Two of these on one shaft charge a breaker's closing springs by hand and then let them go at once, so 40,000 are needed a year. The shaft is 11.94 mm, for a 12 mm bore, with a keyway 4 wide and 2 deep that points forward (180°) at rest; from its centre, a lever pivots 52 mm in front at the same height and carries a 14 mm roller, 8 mm long, on a 37 mm arm, which rests 24° above the rearward horizontal and must be raised 44° as slowly as one turn allows. After 328° of turning from rearward toward up, a pawl catches a 6 mm dowel carried at 34 mm radius and standing at 148°; from there the springs must drive the shaft on with at least 4 N m. Each roller bears up to 600 N during charging and 280 N when caught, and must then fall clear. Its ends are chamfered 0.3 mm, and the outer one lies 0.3 mm short of the cam's outer face.

A slow rise keeps the hand force low, so the flank climbs from 13.5 to 44.5 mm radius over 261°. The low dwell leaves 3 mm under the resting roller.

Just past the crest the flank drops 2.4 mm in 9°, about 15 mm per radian. With 280 N on each of two rollers that drives the shaft with some 8 N m, twice what is asked. Behind this short nose the profile is cut back in a hollow, so that the roller falls free.

600 N on a line about 5.4 mm long gives a contact pressure near 850 MPa. That calls for a hard surface: 16MnCr5, fine-blanked 6 mm thick for a square, smooth edge, then case-hardened.

A tongue blanked into the bore fits the keyway and saves a loose key. Sharp corners at its root, about 71° in the punch, would chip the punch and invite cracks in hardening, and a plain 0.5 mm radius there would foul the edges of the shaft's keyway by 0.35 mm. So each root has its 0.5 mm radius in a hollow, let 0.7 mm into the bore's wall, where it clears the shaft. The hollow runs out into the bore with a radius of 0.8 mm, the same as at the tongue's tip, so that it leaves no sharp edge of its own. The dowel's hole is ground 0.03 mm under size for a press fit.

The model, in FreeCAD:

```python
"""Cam. Past the crest the flank falls steeply, so that the spring turns the cam against its friction as soon as the closing pawl lets go.
The nose is short, so that the cam coasts slowly and its dwell is still under the rollers when their levers come to rest.
Drawn at rest, with x to the rear and y up, about the shaft's centre at MAIN, which is moved to the origin at the end"""

import math
import FreeCAD as App
import Part
from FreeCAD import Vector


def polar(centre, radius, angle):
    return centre + Vector(radius * math.cos(math.radians(angle)), radius * math.sin(math.radians(angle)), 0)


RUN = 0.06  # the tongue is so much narrower than the keyway
TIGHT = 0.03  # the dowel's hole is ground so much under size
PLAY = 0.2  # half of it stays free between the tongue and the keyway's floor
ROOT = 0.5  # radius at the tongue's root
ROUND = 0.8  # radius at the tongue's tip, and where the root's hollow runs out into the bore
MAIN = Vector(-51, 79, 0)
SPINDLE = Vector(-103, 79, 0)
MAIN_D = 12
KEYWAY = (4, 2)
CAM_T = 6
CHARGED = 328
STUD_D = 6
TRACK_D = 14
CAM_ROLLER = polar(SPINDLE, 37, 24)
CAM_PIN = polar(MAIN, 34, 148 - CHARGED)
CAM_FLANK = [(13.5, 130), (13.5, 78), (20, 24), (26.5, -30), (33, -85), (39, -135), (44.5, -183), (42.1, -192)]  # radius, angle: dwell, rise, crest and nose
CAM_BLENDS = {0: 3, 1: 20, -2: 5, -1: 2}  # radii at the dwell's ends, the crest and the nose


def keyed_bore():
    """The main shaft's hole, with a tongue for its keyway. The radii at the tongue's root lie in the hole's wall, clear of the shaft."""
    wide, deep = KEYWAY
    half, tip = (wide - RUN) / 2, deep - (MAIN_D + PLAY) / 2

    # Each hollow is a half circle from the tongue's side up to top; a rounding leads from there into the bore
    top = half + 2 * ROOT
    reach = MAIN_D / 2 + ROUND
    root = -math.sqrt(reach**2 - (top + ROUND) ** 2)
    wall = Vector(root, top + ROUND, 0) * (MAIN_D / 2 / reach)
    upper = [
        [Vector(tip, half - ROUND, 0), polar(Vector(tip - ROUND, half - ROUND, 0), ROUND, 45), Vector(tip - ROUND, half, 0)],
        [Vector(tip - ROUND, half, 0), Vector(root, half, 0)],
        [Vector(root, half, 0), Vector(root - ROOT, half + ROOT, 0), Vector(root, top, 0)],
        [Vector(root, top, 0), polar(Vector(root, top + ROUND, 0), ROUND, -60), wall],
    ]
    lower = [[Vector(p.x, -p.y, 0) for p in reversed(side)] for side in reversed(upper)]
    bore = [wall, Vector(MAIN_D / 2, 0, 0), lower[0][0]]
    end = [lower[-1][-1], upper[0][0]]
    hole = Part.Face(Part.Wire([edge(side) for side in [*upper, bore, *lower, end]]))
    return hole.extrude(Vector(0, 0, CAM_T)).translated(MAIN)


def edge(points):
    """An arc through three points, or a line between two."""
    if len(points) == 3:
        return Part.Arc(*points).toShape()
    return Part.LineSegment(*points).toShape()


def blend(before, after, radius):
    """Trim an arc and the arc or line that follows it, and return the points of the rounding between them."""
    corner = after[0]
    first, second = edge(before), edge(after)
    back = first.tangentAt(first.LastParameter) * -1
    ahead = second.tangentAt(second.FirstParameter)

    # The rounding's centre lies on both sides' offsets
    c0, r0 = first.Curve.Center, first.Curve.Radius
    d0 = r0 + math.copysign(radius, ahead.dot(corner - c0))
    if len(after) == 3:
        c1, r1 = second.Curve.Center, second.Curve.Radius
        d1 = r1 + math.copysign(radius, back.dot(corner - c1))
        gap = c1 - c0
        base = c0 + gap * ((d0**2 - d1**2 + gap.Length**2) / (2 * gap.Length**2))
        along = Vector(-gap.y, gap.x, 0).normalize()
    else:
        along = ahead
        normal = (back - ahead * back.dot(ahead)).normalize()
        base = corner + normal * radius
    foot = base + along * (c0 - base).dot(along)
    half = math.sqrt(d0**2 - (foot - c0).Length ** 2)
    centre = min((foot + along * half, foot - along * half), key=lambda p: (p - corner).Length)

    start = c0 + (centre - c0).normalize() * r0
    if len(after) == 3:
        end = c1 + (centre - c1).normalize() * r1
    else:
        end = centre - normal * radius
    before[-1] = start
    after[0] = end
    return [start, centre + (corner - centre).normalize() * radius, end]


flank = [polar(MAIN, r, a) for r, a in CAM_FLANK]
relief = polar(CAM_ROLLER, TRACK_D / 2 + 3.5, 260)
sides = []
for (r0, a0), (r1, a1) in zip(CAM_FLANK, CAM_FLANK[1:]):
    sides.append([polar(MAIN, r0, a0), polar(MAIN, (r0 + r1) / 2, (a0 + a1) / 2), polar(MAIN, r1, a1)])
sides.append([flank[-1], relief])

# The relief is hollow, around the roller
hollow = TRACK_D / 2 + 2
chord = flank[0] - relief
sagitta = hollow - math.sqrt(hollow**2 - (chord.Length / 2) ** 2)
middle = (relief + flank[0]) * 0.5 + Vector(chord.y, -chord.x, 0).normalize() * sagitta
sides.append([relief, middle, flank[0]])

blends = {}
for k, radius in CAM_BLENDS.items():
    i = k % len(flank)
    blends[i] = blend(sides[i - 1], sides[i], radius)

edges = []
for i, side in enumerate(sides):
    if i in blends:
        edges.append(edge(blends[i]))
    edges.append(edge(side))
outline = Part.Face(Part.Wire(edges))

cam = outline.extrude(Vector(0, 0, CAM_T))
cam = cam.cut(keyed_bore())
cam = cam.cut(Part.makeCylinder((STUD_D - TIGHT) / 2, CAM_T, CAM_PIN))

# Brought to its own pivot
result = cam.translated(MAIN * -1)
Part.show(result)
```
